- The bladed half of a closed centrifugal impeller that makes the vacuum for a window robot.
- Wanted: about 3.2 kPa at 4.4 l/s and 23,000 rpm; it may reach 25,000. It turns anticlockwise, seen from above.
- Datum: lower end of its brass hub, z = 0, air entering from below.
- Hub: 6 mm across, knurled, z = 0 to 7.1, with a groove 1.5 wide and 5 mm across at mid-height. The hub is pressed on a 3 mm motor shaft.
- Front disc, a separate piece: 70 mm across, eye 24 mm, inner face at z = -0.1. It can take grooves 0.6 mm deep and must be joined permanently.
- Housing: radius 38 mm, fixed vanes above from z = 8.1.
- Damp air; the joined impeller is balanced afterwards.
- 50,000 a year.

Rim speed sets the pressure. At 70 mm and 23,000 rpm it is 84 m/s, and ρu² is 8.5 kPa, so 3.2 kPa needs 0.38 of it. That is a modest demand on the blades.

At 25,000 rpm the material itself is loaded by about 1360 × 92² = 11.5 MPa. Glass-filled nylon carries that and stays stiff. It is moulded round the hub, whose groove and knurl lock it; there are 1.4 mm of plastic round the brass, widening towards the disc.

Nine blades curve backwards from a radius of 13 to 34 mm. They are 1.2 mm thick at the disc and taper slightly, so the part leaves a plain two-part mould. Along the middle of each blade's lower edge runs a ridge 0.5 mm wide and 0.4 mm high, which melts in ultrasonic welding; flat edges alone would weld poorly, and the front disc could come loose at speed. The blades stand 0.2 mm into the front disc's grooves when the ridges touch, which centres it, and 0.5 mm when it is welded. That leaves 0.1 mm under them in grooves 0.6 mm deep and 1.1 mm wide: room for 0.11 mm² of melt, against the ridge's section of 0.5 × 0.4 / 2 = 0.10 mm². The back disc is 1.5 mm thick and ends level with the hub, 1 mm below the vanes.

The part in CadQuery (millimetres):

```python
"""Impeller. Heights are the robot's: the brief's z = 0 is z = 32 here."""

import math
import cadquery as cq

RIB_DRAFT = 0.6
FAN_TOP = 44.5
IMPELLER_R = 35
EYE_R = 12
BLADES = 9
BLADE_T = 1.1
BLADE_GROOVE = 0.6
BLADE_Z = (31.9, 37.6)
WELD_RIDGE = (0.5, 0.4)  # width and height
WELD_ROOM = 0.1  # left for the melt between blade and groove
BLADE_END = BLADE_Z[0] - BLADE_GROOVE + WELD_ROOM
IMPELLER_T = 1.5
FAN_SHAFT_L = 12.5
INSERT_D = 6
INSERT_GROOVE = (5, 1.5)
INSERT_Z = (FAN_TOP - FAN_SHAFT_L, BLADE_Z[1] + IMPELLER_T)  # a flat ram presses it on until it meets the shaft's end


def turned(*points):
    """A section of (r, z) corners, revolved about an upright axis."""
    return cq.Workplane("XZ").polyline(points).close().revolve(360, (0, 0, 0), (0, 1, 0))


def polar(r, angle):
    return r * math.cos(math.radians(angle)), r * math.sin(math.radians(angle))


def blade_line():
    """A backward-curved blade, from the eye to the rim."""
    points = [polar(EYE_R + 1, 0), polar((EYE_R + IMPELLER_R) / 2, -38), polar(IMPELLER_R - 1, -62)]
    return [cq.Vector(x, y, 0) for x, y in points]


def upright(origin, out, z):
    """An upright workplane at height z, with x along out and y up."""
    return cq.Workplane(cq.Plane(origin=(origin.x, origin.y, z), xDir=out, normal=out.cross(cq.Vector(0, 0, 1))))


def blade(t):
    """A drafted blade with round ends, t thick at the disc."""
    line = blade_line()
    arc = cq.Edge.makeThreePointArc(*line)
    centre, radius = arc.arcCenter(), arc.radius()
    height = BLADE_Z[1] - BLADE_END
    top = t / 2
    low = top - height * math.tan(math.radians(RIB_DRAFT))

    body = (
        upright(centre, line[0] - centre, BLADE_Z[1])
        .polyline([(radius - top, 0), (radius + top, 0), (radius + low, -height), (radius - low, -height)])
        .close()
        .revolve(math.degrees(arc.Length() / radius), (0, 0, 0), (0, -1, 0))
    )
    for end, turn in ((line[0], 1), (line[-1], -1)):
        body = body.union(
            upright(end, end - centre, BLADE_Z[1])
            .polyline([(0, 0), (top, 0), (low, -height), (0, -height)])
            .close()
            .revolve(180, (0, 0, 0), (0, turn, 0))
        )
    return body


def weld_ridge():
    """The ridge along the middle of a blade's lower edge; it melts into the front disc's groove."""
    wide, high = WELD_RIDGE
    line = blade_line()
    arc = cq.Edge.makeThreePointArc(*line)
    centre, radius = arc.arcCenter(), arc.radius()
    return (
        upright(centre, line[0] - centre, BLADE_END)
        .polyline([(radius - wide / 2, 0), (radius + wide / 2, 0), (radius, -high)])
        .close()
        .revolve(math.degrees(arc.Length() / radius), (0, 0, 0), (0, -1, 0))
    )


def insert_profile():
    """(r, z) of the hub's outside, from the eye up."""
    r, (low, top), (neck, wide) = INSERT_D / 2, INSERT_Z, INSERT_GROOVE
    a, b = (low + top - wide) / 2, (low + top + wide) / 2
    return [(r, low), (r, a), (neck / 2, a), (neck / 2, b), (r, b), (r, top)]


impeller = cq.Workplane("XY", origin=(0, 0, BLADE_Z[1])).circle(IMPELLER_R).extrude(IMPELLER_T)

ridged_blade = blade(BLADE_T + 0.1).union(weld_ridge())
for k in range(BLADES):
    impeller = impeller.union(ridged_blade.rotate((0, 0, 0), (0, 0, 1), 360 / BLADES * k))

hub = turned(
    (0, INSERT_Z[0]),
    (INSERT_D / 2 + 1.4, INSERT_Z[0]),
    (INSERT_D / 2 + 1.7, BLADE_Z[1] - 1),
    (INSERT_D / 2 + 2.7, BLADE_Z[1]),
    (0, BLADE_Z[1]),
)
bore = turned((0, INSERT_Z[0]), *insert_profile(), (0, INSERT_Z[1]))

result = impeller.union(hub).cut(bore)
```
